The motor starter of a mobile sifter hangs on the outside of its base, which is a cylinder of 3 mm stainless steel, 590 mm across. The starter has a flat back, 90 mm wide. Two lugs, 30 mm wide, take M5 screws on a vertical line 180 mm apart, and the lugs span 196 mm in all. It weighs 0.7 kg, and people slap its stop button with the palm.

Design the part between the flat back and the round wall. The starter must come off from the front with a key alone, since nobody can get a spanner in behind it. The nuts we stock have 7 mm pilots and are 4 mm high. The area is hosed down. Quantity: 120 a year.

A flat box on a round wall would rock, so this is a shallow channel with its legs to the wall and its web as a flat seat. I laser-cut it from 3 mm stainless 304, bend it twice and weld the legs to the wall.

It is 200 mm long, just over the lugs' 196, and 80 mm wide. Both legs are parallel to the radius through the middle, so they meet the cylinder at the same depth and have plain straight edges. A slap on the button goes through them into the wall.

The legs are 25 mm high. That leaves almost 20 mm between web and wall, where the nuts and screw tips need only a few. Two 7 mm holes, 180 mm apart, locate weld nuts on the hidden side, so the screws go in from the front. Both ends are open, and water runs out.

CAD program (OpenSCAD, mm):

```openscad
// Starter bracket.

$fn = 96;

NUT_HOLE = 7;
BRACKET_W = 80;
BRACKET_H = 200;
BRACKET_LEG = 25;
BRACKET_T = 3;
STARTER_HOLES = 180;

eps = 0.01;

// A rectangle on the x axis with its top corners rounded; it reaches below the axis by "below".
module rounded_top(width, height, r, below = 0) {
    hull() {
        translate([-width / 2, -below])
            square([width, height - r + below]);
        for (side = [-1, 1])
            translate([side * (width / 2 - r), height - r])
                circle(r = r);
    }
}

// A bent U that stands on its legs and runs along y.
module channel(width, height, length, t) {
    rotate([90, 0, 0])
        linear_extrude(height = length, center = true)
            difference() {
                rounded_top(width, height, 2.5 * t);
                rounded_top(width - 2 * t, height - t, 1.5 * t, below = eps);
            }
}

difference() {
    channel(BRACKET_W, BRACKET_LEG, BRACKET_H, BRACKET_T);
    for (y = [-STARTER_HOLES / 2, STARTER_HOLES / 2])
        translate([0, y, BRACKET_LEG - BRACKET_T - eps])
            cylinder(d = NUT_HOLE, h = BRACKET_T + 2 * eps);
}
```
